In a benchtop dispensing robot, the saddle joins four guide blocks to the work table above them, passing under a fixed cover on the way. From the centre of the blocks' top plane, the blocks (27 wide, 45.4 long, M3 threads on 20 x 20 mm) sit at ±30 mm across and ±24 mm along; the table's underside is 40 mm up, with M5 screws at ±63 across and ±35 along and 4 mm pins at ±63 on the centre line; the cover is 112 mm wide with its top at 22 mm, and its ribs, outside ±41.8 mm, come down to 8.8 mm and leave it open up to 19 mm between them; beyond ±57 mm screw heads in the deck reach 2.7 mm up. The drive belt's arm hangs under the saddle on two M3 screws, on the centre line 4 and 26 mm in front of the centre. The flag for the home sensor is held to the front end by two M3 screws, 36 and 43 mm to the left and 4 mm up; the saddle passes over the sensor, which stands 44 to 58 mm to the left with its top 0.7 mm below the blocks' top plane. The buffers are 12 mm across, on M4 studs 30 mm to the right and 4 mm up. With a 25 mm buffer on each end the saddle must travel 306 mm between stops 453.5 mm apart, carrying 44 N of table and a 50 N load up to 150 mm off centre; 400 are made a year.

The cover leaves a low passage, so the part is a flat web with a cheek rising on each side. It is milled from 6061 plate on both faces, tumbled and anodised. The length follows from the travel: 453.5 - 306 - 2 x 25 = 97.5 mm.

The web is 8 mm thick, 0.8 mm below the cover, and the block screws' heads are sunk into it. A 1 mm edge beneath gives one row of blocks a line to be pushed against, so no jig is needed. The cheeks are 10 mm thick, enough for M5 threads, and start 2 mm outside the cover.

Where web and cheek join, the underside rises to 3.5 mm to clear the deck's screw heads. This neck is 4.5 mm thick. The off-centre load puts about 107 N on one cheek, 7 mm from the neck: 750 N mm over a section modulus of 329 mm³ is 2.3 MPa.

The model, in build123d:

```python
"""Saddle."""

import math
from build123d import *

UP = (0, 0, 1)
DOWN = (0, 0, -1)
RIGHT = (1, 0, 0)
BACK = (0, 1, 0)
BOTH = (-1, 1)
PITCH = {3: 0.5, 4: 0.7, 5: 0.8, 6: 1, 8: 1.25, 12: 1}  # M12 x 1 is a fine thread
CORE = {3: 2.5, 4: 3.3, 5: 4.2, 6: 5, 8: 6.8, 12: 11}
CLEAR = {3: 3.4, 4: 4.5, 5: 5.5, 6: 6.6, 8: 9}
SINK, SUNK = {3: 6.2, 4: 8, 5: 9.5, 6: 11}, {3: 3, 4: 2.5, 5: 5.5, 6: 6.5}
DOWEL_L = 10
DOWEL_PRESS = 3.98
DOWEL_PILOT = 3.8
DOWEL_SEAT = DOWEL_L / 2 + 0.3
SHEET = 1.5
DECK_Z = 100
BASE_D = 535
REAR_Y = BASE_D - SHEET
SEAM_Y = 68
DECK_IN = 57
WEB = 8
DATUM_H = 1  # the edge under the saddle that one row of guide blocks is pushed against
RAIL_GAUGE = 60
BLOCK_SPAN = 48
MGN12 = (12, 8, 420, 25, 27, 45.4, 13, 20, 20)
CLAMP_FIXING = 22
CLAMP_AT = -15
FLAG_HOLES = (8, 15)
BUMPER_L = 25
BUMPER_AT = -30
TRAVEL = 300
OVERRUN = 3  # from the end of the travel to the buffer
STROKE = TRAVEL + 2 * OVERRUN
BED_PLATE_T = 6
BED_Y = (SEAM_Y + BED_PLATE_T, REAR_Y - BED_PLATE_T)
Y_SEAT = 86
Y_SENSOR_X = -51
SADDLE_Z, CHEEK, CHEEK_PITCH = Y_SEAT + MGN12[6], (58, 68), 70
SADDLE_L = BED_Y[1] - BED_Y[0] - STROKE - 2 * BUMPER_L  # its buffers meet the stops
TABLE_Z = 139


def facing(point, way):
    """A place whose +z points along way."""
    return Plane(origin=point, z_dir=way).location


def grid(across, along, x=0, y=0):
    """The four corners of a hole pattern about x, y."""
    return [(x + i * across / 2, y + j * along / 2) for i in BOTH for j in BOTH]


def mirrored(half):
    """A whole outline from its right half."""
    return [*half, *((-p[0], *p[1:]) for p in reversed(half))]


def outline(points, *holes):
    """A sketch through (x, y) corners; a third number rounds that corner."""
    with BuildSketch() as sketch:
        Polygon(*(p[:2] for p in points), align=None)
        for radius in sorted({p[2] for p in points if len(p) > 2}):
            corners = [p[:2] for p in points if p[2:] == (radius,)]
            fillet([v for v in sketch.vertices() if any(math.dist(c, (v.X, v.Y)) < 1e-6 for c in corners)], radius)
        for hole in holes:
            add(outline(hole), mode=Mode.SUBTRACT)
    return sketch.sketch


def slab(sketch, axis, start, end, mode=Mode.ADD, taper=0):
    """Extrudes a sketch along x (drawn in y, z), y (drawn in x, z) or z."""
    plane = {"x": Plane.YZ.offset(start), "y": Plane.XZ.offset(-start), "z": Plane.XY.offset(start)}[axis]
    way = Vector({"x": RIGHT, "y": BACK, "z": UP}[axis]) * math.copysign(1, end - start)
    faces = [f if f.normal_at().dot(way) > 0 else -f for f in (plane * sketch).faces()]
    extrude(faces, amount=abs(end - start), taper=taper, mode=mode)


def boss(points, way, d, length, mode=Mode.ADD, tip=None):
    with Locations(*(facing(p, way) for p in points)):
        if tip is None:
            Cylinder(d / 2, length, align=(Align.CENTER, Align.CENTER, Align.MIN), mode=mode)
        else:
            Cone(d / 2, tip / 2, length, align=(Align.CENTER, Align.CENTER, Align.MIN), mode=mode)


def drill(points, way, d, depth):
    boss(points, way, d, depth, Mode.SUBTRACT)


def tap(points, way, m, depth, through=False):
    """Tapped holes; a blind one is drilled three pitches deeper."""
    drill(points, way, m, depth)
    if not through:
        drill(points, way, CORE[m], depth + 3 * PITCH[m])


def ream(points, way, d, depth=0):
    """Dowel holes. With no depth given, the hole takes half the pin and its pilot goes deeper."""
    drill(points, way, d, depth or DOWEL_SEAT)
    if not depth:
        drill(points, way, DOWEL_PILOT, DOWEL_SEAT + 0.9)


def counterbore(points, way, m, depth, sunk=None):
    drill(points, way, CLEAR[m], depth)
    drill(points, way, SINK[m], sunk or SUNK[m])


BLOCKS = grid(BLOCK_SPAN, RAIL_GAUGE)
BLOCK_SCREWS = [p for x, y in BLOCKS for p in grid(MGN12[8], MGN12[7], x, y)]
TABLE_SCREWS = grid(sum(CHEEK), CHEEK_PITCH)
TABLE_DOWELS = [(s * sum(CHEEK) / 2, 0) for s in BOTH]


def saddle_section():
    """The blocks' datum edge stands under the web, just inside the right cheek."""
    edge, datum, wing, top = DECK_IN - 1, (RAIL_GAUGE + MGN12[4]) / 2, DECK_Z + 2.5 - SADDLE_Z, TABLE_Z - SADDLE_Z
    cheeks = mirrored([(edge, wing), (CHEEK[1], wing), (CHEEK[1], top), (CHEEK[0], top), (CHEEK[0], WEB)])
    return [(-edge, 0), (datum, 0), (datum, -DATUM_H), (edge, -DATUM_H), *cheeks]


with BuildPart() as saddle:
    slab(outline(saddle_section()), "y", -SADDLE_L / 2, SADDLE_L / 2)
    counterbore([(x, y, WEB) for y, x in BLOCK_SCREWS] + [(0, CLAMP_AT + s * CLAMP_FIXING / 2, WEB) for s in BOTH], DOWN, 3, WEB)
    tap([(x, y, TABLE_Z - SADDLE_Z) for x, y in TABLE_SCREWS], DOWN, 5, 11)
    ream([(x, y, TABLE_Z - SADDLE_Z) for x, y in TABLE_DOWELS], DOWN, DOWEL_PRESS)
    tap([(Y_SENSOR_X + x, -SADDLE_L / 2, WEB / 2) for x in FLAG_HOLES], BACK, 3, 6)
    for s in BOTH:
        tap([(-BUMPER_AT, s * SADDLE_L / 2, WEB / 2)], (0, -s, 0), 4, 8)

result = saddle.part
```
